This is the wheel of a zip-line trolley. Two run in line on each trolley, so 40,000 a year.

Measure from the wheel's axis and mid-plane. It turns on a sealed needle bearing, 22 mm outside and 13 mm long, centred on the mid-plane. Fixed cheeks stand 10 mm to each side. A plastic ring on each side has a 21.6 mm rim that reaches in to 6.7 mm from the mid-plane, and a 24 mm flange whose face is at 8.4 mm. A bridge passes 20.5 mm above the axis; its underside curves down at 6.5 mm radius from 3.5 mm either side of the mid-plane.

It runs on rope to 13 mm and steel cable to 12 mm, and a 14 mm gauge must reach the groove's bottom. The rope's underside must stay within 26.4 mm of the axis. Load is 5 kN working and 12 kN at breaking. Line speed reaches 14 m/s, and the bearing allows 12,000 rpm. Expect rain and grit.

Two limits set the tread. At 14 m/s and 12,000 rpm it must be at least 22.3 mm across; with 13 mm rope it may be at most 26.8 mm. I take 25.5 mm, which leaves 1.76 mm of metal over the bearing.

The groove's radius is 7.2 mm, so the 14 mm gauge touches bottom. At 35 mm outside and 16 mm wide, the wheel is 2 mm clear of the cheeks and 1 mm clear of the bridge's curve.

Steel cable would wear aluminium, so it is stainless 303, turned from bar. Groove and seat are cut in one chucking and run true to each other.

The bore is straight, 0.025 mm under 22 mm for the press fit. It leaves a 1.5 mm recess at each end of the bearing for the plastic rims. One mouth is chamfered 0.4 mm, where the bearing enters. The groove's edges are rounded to 0.8 mm so that they don't cut the rope.

CAD program (CadQuery, mm):

```python
"""Sheave."""

import cadquery as cq

BEARING_D = 22
SHEAVE_D = 35
SHEAVE_W, EDGE = 16, 0.4
GROOVE_R, RIM_R = 7.2, 0.8  # takes the 14 mm gauge of EN 12278 for 13 mm rope
TREAD_D = 25.5  # keeps the underside of 13 mm rope within 26.4 mm of the axis
SEAT_D = BEARING_D - 0.025  # P7 seat of the RNA4900 bearing

profile = (
    cq.Sketch()
    .polygon(
        [
            (SEAT_D / 2, -SHEAVE_W / 2),
            # the rims, and the mouth where the bearing enters
            (SHEAVE_D / 2 - EDGE, -SHEAVE_W / 2),
            (SHEAVE_D / 2, -SHEAVE_W / 2 + EDGE),
            (SHEAVE_D / 2, SHEAVE_W / 2 - EDGE),
            (SHEAVE_D / 2 - EDGE, SHEAVE_W / 2),
            (SEAT_D / 2 + EDGE, SHEAVE_W / 2),
            (SEAT_D / 2, SHEAVE_W / 2 - EDGE),
            (SEAT_D / 2, -SHEAVE_W / 2),
        ]
    )
    .push([(TREAD_D / 2 + GROOVE_R, 0)])
    .circle(GROOVE_R, mode="s")
    .reset()
    .vertices(
        cq.selectors.BoxSelector(
            (SHEAVE_D / 2 - 0.1, -GROOVE_R, -1), (SHEAVE_D / 2 + 0.1, GROOVE_R, 1)
        )
    )
    .fillet(RIM_R)
    .reset()
)

sheave = cq.Workplane("XZ").placeSketch(profile).revolve(360, (0, 0, 0), (0, 1, 0))

result = sheave
```
